- Ties together two cheeks that hold the hinge of a folding post, and backs the post when it stands upright.
- Datum: the hinge axis.
- Cheeks: aluminium plates, 4.76 mm thick, 31.75 mm apart.
- Post: 28.6 mm wide. Its rear face is 25.4 mm behind the axis, and its square-cut foot 14 mm below it. It folds forward by 91.5°, and its foot swings backward.
- A solid latch socket fills the gap from 47 mm above the axis upward and also backs the post.
- Pulling the handle puts up to 147 N m on the post about the hinge.
- Needed: 600 a year.

The foot's rear corner decides how low this web may reach. It swings on a radius of √(25.4² + 14²) = 29 mm and stands behind the post's rear plane until it is 14 mm above the axis. The web therefore starts at 19 mm, where its front edge is √(25.4² + 19²) = 31.7 mm from the axis and clears the corner by 2.7 mm, and runs up to the socket: 28 mm high and 31.75 wide.

It is a plain rectangle, laser-cut from 6061-T6 of the cheeks' own thickness, 4.76 mm, so all three come from one sheet. It is welded in along its sides.

Normally the socket, further from the hinge, takes most of the pull. If the web's top edge took it all, the force would be 147/0.047 = 3.1 kN, and the web, held at both sides, would see about 78 MPa.

The model, in build123d:

```python
"""Cheek back, drawn flat: x across, y along its height, z = 0 the face toward the post.
The origin is the middle of that face, 33 above the hinge axis and 25.4 behind it.
HINGE (back, up) and SOCKET_FOOT (up) are measured from the deck's pivot."""

import math
from build123d import *

CHEEK_T = 4.76
HINGE = (-18.6, 44)
CHEEK_GAP = 31.75
SOCKET_FOOT = 91
SOCKET_H = 38.1
SOCKET_V = SOCKET_FOOT, SOCKET_FOOT + SOCKET_H


def polar(r, angle, centre=(0, 0)):
    return centre[0] + r * math.cos(math.radians(angle)), centre[1] + r * math.sin(math.radians(angle))


def heading(a, b):
    """Direction of the straight from circle a to circle b; a positive radius is passed anticlockwise."""
    return math.degrees(math.atan2(b[1] - a[1], b[0] - a[0]) + math.asin((a[2] - b[2]) / math.dist(a[:2], b[:2])))


def wraps(circles):
    """For each circle of a closed loop: itself, the heading on arrival, and the angle of wrap."""
    for before, c, after in zip([circles[-1], *circles], circles, [*circles[1:], circles[0]]):
        way, turn = heading(before, c), heading(c, after) - heading(before, c)
        yield c, way, turn % 360 if c[2] > 0 else -(-turn % 360)


def taut(*circles):
    """The face inside a string drawn tight round circles (x, y, r) and sharp corners (x, y)."""
    stops = [[polar(c[2], way - 90 + f * turn, c) for f in (0, 0.5, 1)] for c, way, turn in wraps([(*c, 0)[:3] for c in circles])]
    edges = []
    for here, ahead in zip(stops, [*stops[1:], stops[0]]):
        if math.dist(here[0], here[1]) > 1e-6:
            edges.append(Edge.make_three_point_arc(*here))
        edges.append(Edge.make_line(here[2], ahead[0]))
    return Face(Wire(edges))


def oblong(w, h, r=0, centre=(0, 0)):
    return taut(*[(centre[0] + j * (w / 2 - r), centre[1] + k * (h / 2 - r), r) for j, k in ((-1, -1), (1, -1), (1, 1), (-1, 1))])


def plate(outline, t, *holes):
    """A flat piece on z = 0 with holes (diameter, places)."""
    with BuildPart() as piece:
        with BuildSketch():
            add(outline)
            for d, places in holes:
                with Locations(*places):
                    Circle(d / 2, mode=Mode.SUBTRACT)
        extrude(amount=t)
    return piece.part


CHEEK_BACK_V = HINGE[1] + 19

result = plate(oblong(CHEEK_GAP, SOCKET_V[0] - CHEEK_BACK_V), CHEEK_T)
```
